Eight feet hold a robot's track to a concrete floor, and this plate lies under each of them. A hollow levelling screw, 36 mm across, stands on its middle; an M20 rod comes down through the screw's bore and must be held by the plate, so that a nut above can pull the foot down. A cross tie 120 mm wide passes over the middle and ends 45 mm beyond it, with its underside 61 mm above the floor. Each foot presses down with up to 15 kN, and takes 8 kN sideways when the carriage runs into its buffers. Coolant collects on the floor. The yearly need is 320.

The plate spreads one foot's load and ties it to the concrete. At 150 × 150 mm the floor sees 15,000 / 22,500 = 0.7 MPa, far below what concrete bears.

The M20 thread in the middle sets the thickness: 19 mm of plate gives it almost one diameter of engagement, without a nut let into the floor. Four 13.5 mm holes on a 100 mm square take M12 chemical anchors, which share the 8 kN sideways load at 2 kN each.

The cross tie hides two of these holes and just reaches over the edge of the other two, so the plates are anchored before the frame is set down. S235 is enough, plasma-cut with 15 mm corner radii, then drilled and tapped. Zinc protects it where coolant stands.

CAD program (CadQuery, mm):

```python
"""Floor plate."""

import cadquery as cq

CLEAR = {12: 13.5}  # ISO 273 medium

anchor_d = 20
floor_w, floor_t = 150, 19.05

result = (
    cq.Workplane("XY")
    .box(floor_w, floor_w, floor_t, centered=(True, True, False))
    .edges("|Z")
    .fillet(15)
    .faces(">Z")
    .workplane(origin=(0, 0, floor_t))
    .hole(anchor_d)
    .rarray(100, 100, 2, 2)
    .hole(CLEAR[12])  # for the chemical anchors in the floor
)
```
